In front of each shin of an exoskeleton, a hinged gate holds the leg in. This piece reaches inward from the gate and carries the shin guard. Twenty a year.

Coordinates in mm: y inward from the leg link's middle plane, z from the gate's mid-height, x to the rear of the knee axis.

- Gate: flat front face at x = -62, from y = -37 to 5, 41.8 high, with M4 threads at y = -12 and -21, z = ±16.
- Latch knob: an M4 screw through the piece at y = -2. It slides from z = -9 to -3, with its 7 mm head in front.
- Shin guard: its front face is at x = -68, with 4.1 mm rivet holes at y = 64, z = ±12.
- Load: the shin pushes forward with 474 N at y = 62.
- For the other leg, the gate and this piece are turned over together.

The piece is a cantilever from the gate's screws, pulled away from the gate. At the knob's slot, 64 mm from the load, the moment is 474 N × 64 mm = 30 N m.

A 6 mm 7075-T6 strip takes the gate's full 41.8 mm height. The slot is 18 mm long, which leaves 23.8 mm and a modulus of 143 mm³. That gives 212 MPa. A window as high, beyond the inner screws, sees 32,000/143 = 224 MPa at its inner edge. At the outer screws, 15 mm from the strip's end, the moment is down to 22 N m, but the window and two screw holes leave only 14.8 mm, or 89 mm³. That gives 247 MPa, the highest in the piece and about half of the alloy's 503 MPa yield.

The guard lies 6 mm further forward than the gate, so the strip steps forward in two bends of less than 8°. It is laser-cut flat and bent on a brake, and the holes are then drilled in a jig.

Four 4.5 mm holes take the gate's screws, and two 4.1 mm holes the rivets. Two 13 mm holes in the sloping part take out weight. Gate and strip turn over together for the other leg.

The part in FreeCAD (millimetres):

```python
"""Shin bar. x to the rear, y inward from the link's middle plane, z up."""

import math
import FreeCAD as App
import Part
from FreeCAD import Vector

HEAD_Y = (60, 98)
LOCK_FOOT = 80
LOCK_LENGTH = 23
LOCK_KNOB = 86
LOCK_TRAVEL = 6
LOCK_OUT = LOCK_FOOT + LOCK_LENGTH - HEAD_Y[1]  # how deep a lock pin catches
RIVET_D = 4
GATE_H = 42
GATE_X = (-62, -41)
SHIN_T = 6
GATE_HALF = GATE_H / 2 - 0.1
GATE_SCREWS, GATE_LOCK, SHIN_SCREW_Z, SHIN_X = [(y, z) for y in (-16, 16) for z in (12, 21)], (-47, 2), -62, -68
GATE_SCREW_D = 4  # the shin's push prises the bar off the gate at the inner pair of screws
GATE_PIN = LOCK_LENGTH - LOCK_OUT - GATE_H / 2  # z of the lock pin's foot
GATE_KNOB = GATE_PIN - LOCK_KNOB + LOCK_FOOT
CLEAR = {2.5: 2.9, 3: 3.4, 4: 4.5, 5: 5.5, 6: 6.6}
X = Vector(1, 0, 0)
Z = Vector(0, 0, 1)


def polar(r, angle):
    return Vector(r * math.cos(math.radians(angle)), r * math.sin(math.radians(angle)), 0)


def patch(x, y0, y1, z0, z1, r):
    """A rounded window through the bar, by its edges; x is its low side."""
    box = Part.makeBox(SHIN_T, y1 - y0, z1 - z0, Vector(x, y0, z0))
    return box.makeFillet(r, [e for e in box.Edges if e.BoundBox.XLength > SHIN_T / 2])


def slot(x, y, z, length, width):
    """An upright slot through the bar, by its middle; x is its low side."""
    r = width / 2
    h = length / 2 - r
    a, b = Vector(x, y - r, z - h), Vector(x, y + r, z - h)
    c, d = Vector(x, y + r, z + h), Vector(x, y - r, z + h)
    wire = Part.Wire([
        Part.Arc(a, Vector(x, y, z - h - r), b).toShape(),
        Part.LineSegment(b, c).toShape(),
        Part.Arc(c, Vector(x, y, z + h + r), d).toShape(),
        Part.LineSegment(d, a).toShape(),
    ])
    return Part.Face(wire).extrude(X * SHIN_T)


def holes(points, way, d, depth):
    """Drills for holes that start at the points."""
    return [Part.makeCylinder(d / 2, depth, p, way) for p in points]


# the bar's middle line: corners (x, y) and the radius of both bends
SHIN_LINE = [(GATE_X[0] - SHIN_T / 2, -36), (GATE_X[0] - SHIN_T / 2, 9), (SHIN_X - SHIN_T / 2, 53), (SHIN_X - SHIN_T / 2, 82)]
BEND_R = 27

(x0, y0), (_, y1), (x1, y2), (_, y3) = SHIN_LINE
turn = math.degrees(math.atan2(x0 - x1, y2 - y1))
heading = 90 + turn
back = BEND_R * math.tan(math.radians(turn / 2))
centre1 = Vector(x0 - BEND_R, y1 - back, 0)
centre2 = Vector(x1 + BEND_R, y2 + back, 0)


def shifted(d):
    """The points of the line that runs d to the left of the middle line."""
    bend1 = [centre1 + polar(BEND_R - d, turn * f) for f in (0, 0.5, 1)]
    bend2 = [centre2 + polar(BEND_R + d, 180 + turn * f) for f in (1, 0.5, 0)]
    return [Vector(x0 - d, y0, 0), *bend1, *bend2, Vector(x1 - d, y3, 0)]


def edges_of(p):
    return [
        Part.LineSegment(p[0], p[1]).toShape(),
        Part.Arc(p[1], p[2], p[3]).toShape(),
        Part.LineSegment(p[3], p[4]).toShape(),
        Part.Arc(p[4], p[5], p[6]).toShape(),
        Part.LineSegment(p[6], p[7]).toShape(),
    ]


right = shifted(-SHIN_T / 2)
left = shifted(SHIN_T / 2)[::-1]
ribbon = Part.Wire(
    edges_of(right)
    + [Part.LineSegment(right[-1], left[0]).toShape()]
    + edges_of(left)
    + [Part.LineSegment(left[-1], right[0]).toShape()]
)
ribbon.translate(Vector(0, 0, -GATE_HALF))
part = Part.Face(ribbon).extrude(Z * (2 * GATE_HALF))

# round the corners at both ends of the strip
corners = [
    e for e in part.Edges
    if min(abs(e.CenterOfMass.y - y0), abs(e.CenterOfMass.y - y3)) < 1e-4
    and abs(abs(e.CenterOfMass.z) - GATE_HALF) < 1e-4
]
part = part.makeFillet(3, corners)

tools = [
    patch(GATE_X[0] - SHIN_T, -23, -14, -9, 9, 2),
    slot(GATE_X[0] - SHIN_T, -GATE_LOCK[1], GATE_KNOB + LOCK_TRAVEL, 18, 5),
    patch(SHIN_X - SHIN_T, 72, 77, -16, 16, 2),
]
start = centre1 + polar(BEND_R, turn)
across = polar(1, heading + 90)
tools += holes([start + polar(s, heading) - across * (SHIN_T / 2) for s in (10, 31)], across, 13, SHIN_T)
tools += holes([Vector(GATE_X[0] - SHIN_T, -z, y) for y, z in GATE_SCREWS], X, CLEAR[GATE_SCREW_D], SHIN_T)
tools += holes([Vector(SHIN_X - SHIN_T, -SHIN_SCREW_Z + 2, s * 12) for s in (-1, 1)], X, RIVET_D + 0.1, SHIN_T)

result = part.cut(tools)
Part.show(result)
```
